A circuit board that measures tilt has to hang rigidly under a frame, below an axle clamp. Coordinates in mm: x from the centreline, y from the vehicle's middle, z up from the axle.

- Frame: flat rims at z -16, with M4 threads at (±80, 191) and (±80, 220.5).
- Board: 120 x 46, about 30 g, centred at y 208, top face at z -31. Holes at (±28, 190) and (±28, 226).
- On the board at (±48, 208) stand optical gates, 13.6 x 6.2 and 10.5 high. Flags reach them from above.
- The clamp and its screw heads fill x ±24 down to z -26.5.
- A screwdriver must reach screws at (±84, 206) from below.
- Housing posts, 13 across, meet the rims at (±81.5, 177.5) and (±81.5, 233).

Knocks reach 5 g. The board carries live electronics, so fire safety counts. 100,000 a year.

The board must pass under the clamp, so the bracket is a U that bridges it, with feet on the frame's rims. It is injection moulded in flame-retardant ABS. All its sides have draft, and one core forms the inside.

The floor's top is at z -27, just 0.5 mm below the screw heads, and 2.2 mm thick. The load is only 30 g x 5 g = 1.5 N, so stiffness matters more than strength: shaking would read as tilt. Two ribs along the floor's edges stiffen it and end at z -31, level with the four bosses. The board therefore lies on both.

The bosses also rise 3.5 mm above the floor, so that self-tapping screws get 7.5 mm of depth. Two windows of 22 x 20 mm let the gates stand up through the floor to their flags. The feet are 2.5 mm thick, end short of the housing posts, and have a round notch for the screwdriver.

The model, in FreeCAD:

```python
"""Sensor bracket."""

import math
import FreeCAD as App
import Part
from FreeCAD import Vector

DRAFT = 1
RIM_Z = -16
TRIGGER = (48, 208)
SHELL_SCREWS = [(84, 206)]
BRACKET_SCREWS, BRACKET_X, BRACKET_Y0, BRACKET_Y1, BRACKET_Z = [(80, 191), (80, 220.5)], 66, 185, 232, -27
FOOT_T = 2.5
SENSOR_Z = -31
SENSOR_SCREWS = [(28, 190), (28, 226)]


def tan(angle):
    return math.tan(math.radians(angle))


def pairs(shape, places):
    """The shape at each place and its mirror image, fore and aft."""
    return [shape.translated(Vector(side * x, y, 0)) for x, y in places for side in (1, -1)]


def oblong(x0, x1, y0, y1, z):
    return [Vector(x0, y0, z), Vector(x1, y0, z), Vector(x1, y1, z), Vector(x0, y1, z)]


def drafted(x0, x1, y0, y1, z0, z1, draft=DRAFT, radius=0):
    """A block that has the given sides at z0 and narrows toward z1; radius rounds its upright corners."""
    by = abs(z1 - z0) * tan(draft)
    foot = oblong(x0, x1, y0, y1, z0)
    head = oblong(x0 + by, x1 - by, y0 + by, y1 - by, z1)
    sides = [[foot[k - 1], foot[k], head[k], head[k - 1]] for k in range(4)]
    shell = Part.makeShell([Part.Face(Part.makePolygon(c + [c[0]])) for c in [foot, head] + sides])
    shell.sewShape()
    solid = Part.makeSolid(shell)
    if radius:
        corners = [e for e in solid.Edges if e.BoundBox.ZLength > abs(z1 - z0) / 2]
        solid = solid.makeFillet(radius, corners)
    return solid


def post(radius, z0, z1, draft=DRAFT):
    """A round boss or core pin that has the radius at z0 and narrows toward z1."""
    base, way, height = Vector(0, 0, z0), Vector(0, 0, z1 - z0), abs(z1 - z0)
    if draft:
        return Part.makeCone(radius, radius - height * tan(draft), height, base, way)
    return Part.makeCylinder(radius, height, base, way)


def rib(x0, x1, y, width, z0, z1):
    """A straight rib that has the width at z0."""
    return drafted(x0, x1, y - width / 2, y + width / 2, z0, z1)


def bridge_room(half_width, z):
    """The inside of a bridge, open at both ends; half_width and z are those of its floor."""
    return drafted(-half_width, half_width, 90, 280, z, RIM_Z, -DRAFT)


def bridge(half_width, y0, y1, z, screws, wall):
    """A moulded U whose feet are screwed under the frame."""
    mouth = half_width + (RIM_Z - z) * tan(DRAFT)
    part = drafted(-mouth - wall, mouth + wall, y0, y1, RIM_Z, z - wall)
    foot_x = screws[0][0] + 5
    feet = drafted(-foot_x, foot_x, screws[0][1] - 5, screws[1][1] + 5, RIM_Z, RIM_Z - FOOT_T, radius=3)
    part = part.fuse(feet).removeSplitter()
    part = part.cut(bridge_room(half_width, z))
    return part.cut(pairs(post(2.25, RIM_Z, RIM_Z - FOOT_T, 0), screws))


def make_sensor_bracket():
    bracket = bridge(BRACKET_X, BRACKET_Y0, BRACKET_Y1, BRACKET_Z, BRACKET_SCREWS, 2.2)
    added = [rib(-64, 64, y, 1.5, BRACKET_Z - 2.2, SENSOR_Z) for y in (BRACKET_Y0 + 1.5, BRACKET_Y1 - 1.8)]
    added += pairs(post(3, BRACKET_Z - 2.2, SENSOR_Z), SENSOR_SCREWS)
    added += pairs(post(3, BRACKET_Z, BRACKET_Z + 3.5), SENSOR_SCREWS)
    bracket = bracket.multiFuse(added).removeSplitter()
    bracket = bracket.cut(pairs(post(1.15, SENSOR_Z, BRACKET_Z + 3.5, 0), SENSOR_SCREWS))
    # way for the driver to the upper shell's screws
    bracket = bracket.cut(pairs(post(4.6, RIM_Z, RIM_Z - FOOT_T, -2), SHELL_SCREWS))
    window = drafted(-11, 11, -10, 10, BRACKET_Z, SENSOR_Z, -2, radius=3)
    bracket = bracket.cut(pairs(window, [TRIGGER]))
    return bracket.removeSplitter()


result = make_sensor_bracket()
Part.show(result)
```
